In a wafer stage, a table is lifted by rollers on a wedge. Two compression springs must keep the rollers on the wedge; this part holds one spring down from above. Heights count from the top of the fixed stage base.

- Stage base: M6 thread, 14 mm deep, square to the top.
- Lift table: 12 mm thick, with a 9 mm hole on the same axis. Its top moves between 65 and 73 mm. Other guides steer it; this part must not touch it.
- Spring: stands on the table, outside 12 mm, inside 9.6 mm, free length 48 mm, 1.3 N/mm.
- Spring force: 10 to 25 N over the whole travel.
- Overhead: a plate at 141 mm.
- Fitted from above with a hand tool, with no length to set.
- Clean room: no coating that can flake.
- 24 needed a year.

The spring force sets the height of the head. With its underside at 104 mm, the spring is 39 mm long at the bottom of travel and 31 mm at the top: 9 × 1.3 = 12 N and 17 × 1.3 = 22 N.

A shoulder on the stage base fixes that height, so the fitter screws the rod home and sets nothing. Below the shoulder are 9 mm of M6 thread and a 4.6 mm undercut, which lets the shoulder seat fully.

The shank is 8 mm. That leaves 0.5 mm all round in the table's hole and 0.8 mm inside the spring. The 14 mm head covers the 12 mm spring, and its top at 108 mm stays well below the plate. A 2 mm slot takes a screwdriver from above.

Stress is trivial: 22 N on the undercut's 16.6 mm² is 1.3 MPa. So I choose the steel for turning and cleanliness: free-cutting stainless 303, turned from bar, slotted and passivated.

The part in CadQuery (millimetres):

```python
"""Preload rod."""

import cadquery as cq

LIFT_Z = 60
LIFT_T = 12
LIFT_TOP = LIFT_Z + LIFT_T
PRELOAD_SPRING_LENGTH = 32  # length as fitted

head = LIFT_TOP + PRELOAD_SPRING_LENGTH
rod = (
    cq.Workplane("XZ")
    .polyline([(0, -11), (2.4, -11), (3, -10.4), (3, -2), (2.3, -2), (2.3, 0), (4, 0), (4, head), (7, head), (7, head + 3.5), (6.5, head + 4), (0, head + 4)])
    .close()
    .revolve(360, (0, 0), (0, 1))
)
# driver slot
rod = rod.cut(cq.Workplane("XY", origin=(0, 0, head + 2)).rect(16, 2).extrude(3))

result = rod
```
